At a robot's elbow a 40 mm cable conduit crosses over the housing. This part holds the clamp at one side of the crossing. Datum: the middle of its four threads on the housing's upright face; x rearward, z up, y into the housing.

- Housing: four M6 threads at x ±17, z ±20.
- Clamp: stands on a level face at z 84, with two M6 screws and nuts at x 69 and 133, y 18.
- The housing's crest reaches z 34 at the threads and about z 2 under the clamp.
- Load: the weight and springing of the conduit as the elbow moves.
- Shop air with dust and splashes.
- 300 a year.

The clamp's seat is square to the mounting face and set back over the housing, so the simplest part is an angle: S235 sheet, 3 mm, laser cut and folded once.

The leg bolts flat to the housing, then steps rearward and up to the fold. Only the part under the clamp is folded, 80 mm long, so the leg round the four screws stays flat and low. The inside bend radius equals the sheet's thickness, which mild steel takes without cracking.

The shelf is 32 mm deep overall. That puts the clamp holes 18 mm behind the face and leaves 11 mm to the free edge. Below it there is about 80 mm of air down to the crest, enough to hold the nuts with a spanner. All six holes are 6.6 mm clearance holes, so nothing needs tapping; the two for the clamp are drilled after folding. Paint keeps off rust.

The part in CadQuery (millimetres):

```python
"""Near bracket. x and z count from the elbow's axis: the middle of the four threads lies at x -65, y 0, z 204."""

import math
import cadquery as cq

CLEAR = {3: 3.4, 4: 4.5, 5: 5.5, 6: 6.6, 8: 9, 10: 11, 12: 13.5, 16: 17.5, 20: 22}
BRACKET_HOLES, BRACKET_T = [(x, z) for x in (-82, -48) for z in (184, 224)], 3
BRACKET, SHELF_X, SHELF_Z, SHELF_W = [(-96, 175), (-24, 175), (-10, 208), (76, 208)], (-4, 76), 288, 32
SHELF_RISE = [(-4, 250), (-96, 250)]
SADDLE_PITCH = 64

SHELF_MIDDLE, SHELF_HOLE_Y = sum(SHELF_X) / 2, 21

t, foot = BRACKET_T, SHELF_Z - 2 * BRACKET_T
a = math.pi / 4

leg = (
    cq.Workplane("XZ")
    .polyline([*BRACKET, (SHELF_X[1], foot), (SHELF_X[0], foot), *SHELF_RISE])
    .close()
    .extrude(t)
    .edges("|Y and (<X or <Z)")
    .fillet(6)
    .edges("|Y and >X")
    .edges("<Z")
    .fillet(10)
)

shelf = (
    cq.Workplane("YZ", origin=(SHELF_X[0], 0, 0))
    .moveTo(-t, foot)
    .threePointArc((t - 2 * t * math.cos(a), foot + 2 * t * math.sin(a)), (t, SHELF_Z))
    .lineTo(SHELF_W - t, SHELF_Z)
    .lineTo(SHELF_W - t, SHELF_Z - t)
    .lineTo(t, SHELF_Z - t)
    .threePointArc((t - t * math.cos(a), foot + t * math.sin(a)), (0, foot))
    .close()
    .extrude(SHELF_X[1] - SHELF_X[0])
)

bracket_holes = cq.Workplane("XZ").pushPoints(BRACKET_HOLES).circle(CLEAR[6] / 2).extrude(t)
shelf_holes = (
    cq.Workplane("XY", origin=(SHELF_MIDDLE, SHELF_HOLE_Y - t, SHELF_Z))
    .rarray(SADDLE_PITCH, 1, 2, 1)
    .circle(CLEAR[6] / 2)
    .extrude(-t)
)

result = leg.union(shelf).cut(bracket_holes).cut(shelf_holes)
```
